I need the link between a focus screw and the lens tube it raises. Take the tube's axis as origin, in mm.

The tube is 19.94 in diameter and slides in two bushes, one above and one below. The screw stands parallel at x -32, and its bought nut is a plain bronze cylinder, 7 in diameter and 8 long. The arm works between two fixed plates 33 apart, must travel 25, and should itself meet the plates as end stops. A flat inductive sensor has its face at x 18.5, just under the upper plate, and must see the arm at the top of its travel. The optics block has one leg beyond y -25 and one beyond y 85. Screw heads hang under the upper plate: the motor's four, 3.8 across and 2 high, at x -24 and -40, y ±8, and two more, 5.5 across and 3 high, at x 0, y ±17.

Thrust can't exceed 100 N, even without friction in the screw. The tube's height on the arm is set once at assembly, with access from +x. 400 a year.

The height comes straight from the stops: 33 less 25 leaves 8 mm, which is also the nut's length. The material has to be metal for the inductive sensor. I take 6061-T6 and mill it, boring both holes in one set-up so that tube and screw stay parallel.

The tube passes a 20 mm bore and is held by an M3 set screw from +x, so its height can be set before tightening. That side has 8 mm of metal for the thread, and ends at x 18, which leaves 0.5 mm to the sensor.

The nut is glued in a 7.1 mm bore. Toward it the arm narrows from 26 to 11 mm, to pass between the motor's screw heads with 0.6 mm to spare on each side, and with nearly 2 mm of wall each side of the nut. At the root of this neck, 14 mm from the screw, 100 N makes 1,400 N mm, or 12 MPa in a section 11 x 8 mm. The weakest section lies beside the tube, 32 mm from the screw, where the bore leaves two walls 3 mm thick and 8 high: up to 3,200 N mm makes 50 MPa there, about a fifth of the alloy's yield strength.

CAD program (OpenSCAD, mm):

```openscad
// Focus arm.

$fn = 96;

PLATE_T = 6;
LEG = 86;
ARCH_Z = -47;
NUT_SEAT = 7.1;
TUBE_D = 20;
FOCUS_X = -32;
FOCUS_SPAN = [-5, 20];

FOCUS_ARM_H = LEG + ARCH_Z - PLATE_T - (FOCUS_SPAN[1] - FOCUS_SPAN[0]);

eps = 0.01;

// A hole that runs down from the origin.
module bore(d, depth) {
    translate([0, 0, -depth - eps])
        cylinder(d = d, h = depth + 2 * eps);
}

// Rounds the inner corners, then the outer ones.
module fillet(r) {
    offset(r = r) offset(delta = -r)
        offset(r = -r) offset(delta = r)
            children();
}

module plan() {
    fillet(3.5)
        polygon([
            [18, -13], [18, 13], [-10, 13], [-18, 5.5],
            [FOCUS_X - 6, 5.5], [FOCUS_X - 6, -5.5], [-18, -5.5], [-10, -13]
        ]);
}

module arm() {
    difference() {
        linear_extrude(height = FOCUS_ARM_H) plan();
        translate([0, 0, FOCUS_ARM_H]) bore(TUBE_D, FOCUS_ARM_H);
        translate([FOCUS_X, 0, FOCUS_ARM_H]) bore(NUT_SEAT, FOCUS_ARM_H);
        translate([18, 0, FOCUS_ARM_H / 2]) rotate([0, 90, 0]) bore(3, 9);
    }
}

arm();
```
